The fixed half of a small drone motor needs a base that holds its stator and bearings in line. Heights count from the mounting face, along the axis. Three M2 screws come up through the arm on a 12 mm circle, at 90 degree spacing, and reach 3.8 mm above the face. The wound stator has a bore of 9.04 mm; its core starts at 5.9 mm and its windings hang down to 4.7 mm. Two 3 x 7 x 3 mm ball bearings lie at 2 to 5 mm and at 7.3 to 10.3 mm. An O-ring under the lower one, squeezed by 0.25 mm, preloads both, and the distance between them sets this squeeze. The rotor turns at up to 54,400 rpm just above the upper bearing, with a gap of only 0.2 mm to the stator. It pulls upward with 11 N, and the stator takes 0.109 N m at peak. We build 6,000 motors a year.

A 0.2 mm air gap leaves little room for error between bearings and stator, so one turned piece of aluminium 7075-T6 carries both. A hollow column 9 mm across takes the stator outside and a bearing at each end inside. That leaves a wall of 1 mm round the upper bearing. The column's foot widens to 9.8 mm up to the 5.9 mm level, which gives the stator a ledge to sit on.

The bearing seats are 6.99 mm, slightly tight on the 7 mm rings. Between them stands a land with a 6.2 mm bore, 2.3 mm long and held to 0.02 mm, as this length sets the preload.

The flange is 3 mm thick, so it stays below the windings and gives an M2 thread seven turns. At peak, three screws share 0.109 N m at 6 mm radius. With the fourth lug empty they share it unevenly: the two opposite screws take about 7 N each, the one between them 4.5 N. After turning, the flange is milled to a cross with four 4.4 mm lugs, which saves weight and leaves the windings open from below.

CAD program (FreeCAD, mm):

```python
"""Motor base. Four M2 lugs on the standard 12 mm circle, and a column with a bearing seat at each end."""

import math
import FreeCAD as App
import Part
from FreeCAD import Vector

MOTOR_PCD = 12
BASE_T, LUG_D, BASE_HUB_D = 3, 4.4, 11
COLUMN_D, COLUMN_FOOT_D, COLUMN_H, COLUMN_BORE = 9, 9.8, 10.3, 6.2
BEARING_D = 7
BEARING_W = 3
BEARING_ZS = (2, COLUMN_H - BEARING_W)
BEARING_PRESS = 0.01
BEARING_SEAT = BEARING_D - BEARING_PRESS
STATOR_Z = 5.9

Z_AXIS = Vector(0, 0, 1)


def turned(points):
    """A section revolved about z, from (radius, height) points."""
    outline = Part.makePolygon([Vector(r, 0, z) for r, z in points + points[:1]])
    return Part.Face(outline).revolve(Vector(0, 0, 0), Z_AXIS, 360)


def base_outline():
    hub, lug, pitch, fillet = BASE_HUB_D / 2, LUG_D / 2, MOTOR_PCD / 2, 1.6

    # One lug along +x, with a fillet into the hub on each side
    fillet_y = lug + fillet
    centre = Vector(math.sqrt((hub + fillet) ** 2 - fillet_y ** 2), fillet_y, 0)
    on_hub = centre * (hub / (hub + fillet))
    on_side = Vector(centre.x, lug, 0)
    middle = centre + (on_hub + on_side - centre * 2).normalize() * fillet
    lug_end = Vector(pitch, lug, 0)

    def flipped(p):
        return Vector(p.x, -p.y, 0)

    hub_middle = Vector(hub * math.cos(math.radians(45)), hub * math.sin(math.radians(45)), 0)
    next_lug = Vector(on_hub.y, on_hub.x, 0)
    quarter = [
        Part.Arc(flipped(on_hub), flipped(middle), flipped(on_side)).toShape(),
        Part.LineSegment(flipped(on_side), flipped(lug_end)).toShape(),
        Part.Arc(flipped(lug_end), Vector(pitch + lug, 0, 0), lug_end).toShape(),
        Part.LineSegment(lug_end, on_side).toShape(),
        Part.Arc(on_side, middle, on_hub).toShape(),
        Part.Arc(on_hub, hub_middle, next_lug).toShape(),
    ]
    edges = [e.rotated(Vector(0, 0, 0), Z_AXIS, angle) for angle in (45, 135, 225, 315) for e in quarter]
    return Part.Face(Part.Wire(edges))


base = base_outline().extrude(Vector(0, 0, BASE_T))
foot = Part.makeCylinder(COLUMN_FOOT_D / 2, STATOR_Z)
column = Part.makeCylinder(COLUMN_D / 2, COLUMN_H)
column = column.makeChamfer(0.3, [e for e in column.Edges if e.CenterOfMass.z > COLUMN_H - 0.01])
base = base.fuse(foot).fuse(column).removeSplitter()

seat, land, low, high = BEARING_SEAT / 2, COLUMN_BORE / 2, BEARING_ZS[0] + BEARING_W, BEARING_ZS[1]
base = base.cut(turned([(0, 0), (seat + 0.3, 0), (seat, 0.3), (seat, low), (land, low), (land, high), (seat, high), (seat, COLUMN_H - 0.3),
                        (seat + 0.3, COLUMN_H), (0, COLUMN_H)]))

for angle in (45, 135, 225, 315):
    a = math.radians(angle)
    base = base.cut(Part.makeCylinder(1, BASE_T + 2, Vector(MOTOR_PCD / 2 * math.cos(a), MOTOR_PCD / 2 * math.sin(a), -1)))

result = base
Part.show(result)
```
